- This part warms a microplate from below and catches what is spilled from it: 100 ml must not reach the optics or the base.
- Datum: the optical axis and the top of the base plate.
- A light detector, 40 mm in diameter, stands on the base on that axis. Above it a round skirt of 52 mm sheds drips; its underside is 10 mm above the base.
- While being read, the plate sweeps 153 mm front to back and 231 mm across, centred on the axis.
- A 40 W foil heater, 190 x 224 x 0.5 mm, is bonded underneath. Foam 2 mm thick lies on the base below it.
- Four M3 standoffs, 8 mm long and 4.2 mm across, are pressed into the pan at 200 x 234 mm centres, flush with its rim. They stand on the base and are screwed from below it.
- Room: a drive block passes 9.5 mm above the base. The front wall is 114 mm from the axis, the side linings 128 and 139 mm.
- Wiped with 70% ethanol; the heater reaches 55 °C.
- Yearly need: 600.

A heater plate is needed here anyway, so it is made 5 mm thick and hollowed to hold the spill. The hollow is 210 x 244 mm and 3 mm deep, with an area of about 48 700 mm²: 146 ml. A spill of 100 ml stands 2.1 mm deep. Cut to the plate's sweep alone, the hollow would be brim-full at about 100 ml.

More depth is hardly possible. With 3 mm below the pan for foil and foam, its rim is 8 mm above the base, and the drive block passes 1.5 mm higher.

A kerb 2.5 mm wide surrounds the 42 mm centre hole. Its outside diameter is 47 mm, so drips from the 52 mm skirt land in the hollow.

The hollow's corners have a radius of 30 mm. That leaves solid metal for the four fixing holes, about 3 mm clear of the liquid.

The blank is laser-cut aluminium 6061 and the hollow is milled. The 2 mm floor spreads the foil's heat, and the piece is anodised.

CAD program (CadQuery, mm):

```python
"""Drip pan and heater plate. The round skirt above it sheds drips outside the kerb in its middle.

The origin is on the optical axis, at the pan's underside, 3 mm above the top of the base.
"""

import cadquery as cq

HEATER = (216, 250)
HEATER_SHEET = 2
PAN_DEPTH = 3

pocket = (
    cq.Workplane("XY", origin=(0, 0, HEATER_SHEET))
    .rect(HEATER[0] - 6, HEATER[1] - 6)
    .extrude(PAN_DEPTH)
    .edges("|Z")
    .fillet(30)
    .faces(">Z")
    .workplane(origin=(0, 0, 0))
    .hole(2 * 23.5)
)

pan = (
    cq.Workplane("XY")
    .rect(*HEATER)
    .extrude(HEATER_SHEET + PAN_DEPTH)
    .edges("|Z")
    .fillet(5)
    .cut(pocket)
    .faces(">Z")
    .workplane(origin=(0, 0, 0))
    .hole(2 * 21)
    .faces(">Z")
    .workplane(origin=(0, 0, 0))
    .rarray(HEATER[0] - 16, HEATER[1] - 16, 2, 2)
    .hole(4.2)
)

result = pan
```
